At the end of each arm of a spraying drone, one part carries the motor, its controller, a lamp and a spray rod.

Datum: rotor axis at x = y = 0, arm axis at z = 0, outward plus x.

- Arm: 35 mm round tube ending at x = -52, with a 3.1 mm locating hole in its underside at x = -62.
- Motor: a flange seated at z = 2, with a 49.9 mm pilot 2 mm deep. Four M4 threads at x = ±30, y = ±22. Its air inlets start 30 mm to either side and must stay open. From z = 9 up its bell turns, 90 mm across, and nothing may touch it.
- Controller: 60 x 31 x 16 mm, warm in use. Leads reach it from the tube and leave upward to the motor.
- Rod mount: a 48 mm flange at z = -30, centred at x = -8, with four M3 screws on a radius of 19 mm.
- Lamp: 8 mm stem, facing outward at z = -15.
- Loads: 150 N of lift, 6 N m of torque.
- Wet with chemicals. 1,200 a year.

The tube's bore and the motor's seat must be parallel, and the controller needs a path for its heat. One block of 6061-T6, milled from four sides, gives both.

The body is 60 mm wide, so the motor's inlets stay open. A 76 x 33 mm pocket holds the controller on a 4 mm floor and widens to a 50 mm circle for the motor's pilot. Three grooves in each side, 1.5 mm deep, add cooling surface. The motor's screws come up from below, their heads sunk by 3 mm.

The collar grips 40 mm of tube in a 35.05 mm bore, with a 3.5 mm wall. A saw cut 1.5 mm wide on one side, crossed by two M4 screws, closes it. A cross screw from below enters the tube's hole and sets the rotor upright before the clamp is tightened.

A 14 mm hole leads from the tube into the pocket, so the leads stay inside.

The part in FreeCAD (millimetres):

```python
"""Pod housing."""

import math
import FreeCAD as App
import Part
from FreeCAD import Vector

CLEAR = {3: 3.4, 4: 4.5, 6: 6.4}
CROSS_SEAT = 20.75
CROSS_SPOT = 6
CROSS_D = 3
POD_W, POD_TOP, POD_BOTTOM, POD_FLOOR, POD_NOSE, POD_BACK, POD_CORNER = 60, 2, -30, 4, 44, -47, 6
COLLAR_D, COLLAR_END, COLLAR_BORE, COLLAR_DEPTH = 42, -92, 35.05, 40
EAR_Y, EAR_H, EAR_SCREW_Y, EAR_SCREWS, EAR_SEAT, EAR_SPOT = POD_W / 2, 16, 24.5, (-85, -72), 7, 8
SLIT_W, SAW_D, SLIT_CENTRE = 1.5, 40, (-67, 36)
FIN_Z, FIN_GROOVE, FIN_DEPTH, FIN_X = (-9, -15, -21), 3, 1.5, (-32, 16)
POCKET_D, POCKET_X, POCKET_W, POCKET_CORNER = 50, (-38, 38), 33, 5
POD_LEAD_D, POD_LEAD_Z, LAMP_HOLE, LAMP_Z = 14, -8, 8, -15
MOTOR_SCREWS, MOTOR_SCREW_SPOT, MOTOR_SCREW_SINK = [(x, y) for x in (-30, 30) for y in (-22, 22)], 7.6, 3
POD_SCREW_X = -62  # a cross screw under the collar sets the rotor's axis upright
ROD_X = -8
FLANGE_SCREW_R = 19
UP, DOWN = Vector(0, 0, 1), Vector(0, 0, -1)


def polar(angle, along):
    a = math.radians(angle)
    return along * math.cos(a), along * math.sin(a)


def drill(points, d, depth, way=DOWN):
    """Holes that run from each point along the way given."""
    return [Part.makeCylinder(d / 2, depth, Vector(*p), way) for p in points]


def at_height(points, z):
    return [(x, y, z) for x, y in points]


FLANGE_SCREWS = [polar(a, FLANGE_SCREW_R) for a in range(0, 360, 90)]


def pod_body():
    y = POD_W / 2
    x = math.sqrt(POD_NOSE**2 - y**2)
    back_right, front_right = Vector(POD_BACK, -y, POD_BOTTOM), Vector(x, -y, POD_BOTTOM)
    front_left, back_left = Vector(x, y, POD_BOTTOM), Vector(POD_BACK, y, POD_BOTTOM)
    plan = Part.Wire([
        Part.LineSegment(back_right, front_right).toShape(),
        Part.Arc(front_right, Vector(POD_NOSE, 0, POD_BOTTOM), front_left).toShape(),
        Part.LineSegment(front_left, back_left).toShape(),
        Part.LineSegment(back_left, back_right).toShape(),
    ])
    body = Part.Face(plan).extrude(Vector(0, 0, POD_TOP - POD_BOTTOM))
    corners = [e for e in body.Edges if e.BoundBox.ZLength > 1 and e.CenterOfMass.x > 1 and abs(e.CenterOfMass.y) > 1]
    return body.makeFillet(POD_CORNER, corners)


def pod_pocket():
    z = POD_BOTTOM + POD_FLOOR
    pocket = Part.makeBox(POCKET_X[1] - POCKET_X[0], POCKET_W, -POD_BOTTOM, Vector(POCKET_X[0], -POCKET_W / 2, z))
    pocket = pocket.makeFillet(POCKET_CORNER, [e for e in pocket.Edges if e.BoundBox.ZLength > 1])
    return pocket.fuse(Part.makeCylinder(POCKET_D / 2, -POD_BOTTOM, Vector(0, 0, z))).removeSplitter()


def collar():
    """The tube clamp, drawn out on one side to the ears of its two screws."""
    touch = math.degrees(math.atan2(EAR_H / 2, EAR_Y) + math.acos(COLLAR_D / 2 / math.hypot(EAR_Y, EAR_H / 2)))
    top = Vector(COLLAR_END, *polar(touch, COLLAR_D / 2))
    bottom = Vector(COLLAR_END, *polar(-touch, COLLAR_D / 2))
    ear_bottom = Vector(COLLAR_END, EAR_Y, -EAR_H / 2)
    ear_top = Vector(COLLAR_END, EAR_Y, EAR_H / 2)
    section = Part.Wire([
        Part.Arc(top, Vector(COLLAR_END, -COLLAR_D / 2, 0), bottom).toShape(),
        Part.LineSegment(bottom, ear_bottom).toShape(),
        Part.LineSegment(ear_bottom, ear_top).toShape(),
        Part.LineSegment(ear_top, top).toShape(),
    ])
    return Part.Face(section).extrude(Vector(POD_BACK - COLLAR_END, 0, 0))


def saw_cut(x1, x2, y, z, height):
    """The sweep of a saw whose centre runs from x1 to x2."""
    r = SAW_D / 2
    a, b = Vector(x1, y - r, z), Vector(x2, y - r, z)
    c, d = Vector(x2, y + r, z), Vector(x1, y + r, z)
    outline = Part.Wire([
        Part.LineSegment(a, b).toShape(),
        Part.Arc(b, Vector(x2 + r, y, z), c).toShape(),
        Part.LineSegment(c, d).toShape(),
        Part.Arc(d, Vector(x1 - r, y, z), a).toShape(),
    ])
    return Part.Face(outline).extrude(Vector(0, 0, height))


EAR_HOLES = [(x, EAR_SCREW_Y) for x in EAR_SCREWS]
MOUNT_HOLES = [(ROD_X + x, y) for x, y in FLANGE_SCREWS]
POD_SCREW = [(POD_SCREW_X, 0)]

pod = pod_body().fuse(collar()).removeSplitter()
pod = pod.cut(pod_pocket())

along_x = Vector(1, 0, 0)
pod = pod.cut(Part.makeCylinder(COLLAR_BORE / 2, COLLAR_DEPTH, Vector(COLLAR_END, 0, 0), along_x))
pod = pod.cut(Part.makeCone(COLLAR_BORE / 2 + 0.5, COLLAR_BORE / 2, 0.5, Vector(COLLAR_END, 0, 0), along_x))
pod = pod.cut(drill([(COLLAR_END, 0, POD_LEAD_Z)], POD_LEAD_D, POCKET_X[0] - COLLAR_END + 1, along_x))

pod = pod.cut(saw_cut(SLIT_CENTRE[0] - SAW_D, SLIT_CENTRE[0], SLIT_CENTRE[1], -SLIT_W / 2, SLIT_W))
for z in FIN_Z:  # cooling grooves
    for side in (1, -1):
        pod = pod.cut(saw_cut(FIN_X[0], FIN_X[1], side * ((POD_W + SAW_D) / 2 - FIN_DEPTH), z, FIN_GROOVE))

pod = pod.cut(drill(at_height(EAR_HOLES, COLLAR_D / 2), EAR_SPOT, COLLAR_D / 2 - EAR_SEAT))
pod = pod.cut(drill(at_height(EAR_HOLES, EAR_SEAT), CLEAR[4], EAR_SEAT))
pod = pod.cut(drill(at_height(EAR_HOLES, 0), 4, COLLAR_D / 2))
pod = pod.cut(drill(at_height(MOTOR_SCREWS, POD_TOP), CLEAR[4], POD_TOP - POD_BOTTOM))
pod = pod.cut(drill(at_height(MOTOR_SCREWS, POD_BOTTOM), MOTOR_SCREW_SPOT, MOTOR_SCREW_SINK, UP))
pod = pod.cut(drill(at_height(MOUNT_HOLES, POD_BOTTOM), 3, POD_FLOOR, UP))
pod = pod.cut(drill(at_height(POD_SCREW, -CROSS_SEAT - 2), CROSS_SPOT, 2, UP))
pod = pod.cut(drill(at_height(POD_SCREW, -CROSS_SEAT), CROSS_D, 4, UP))
pod = pod.cut(drill([(POD_NOSE, 0, LAMP_Z)], LAMP_HOLE, POD_NOSE - POCKET_X[1] + 1, Vector(-1, 0, 0)))

result = pod.removeSplitter()
Part.show(result)
```
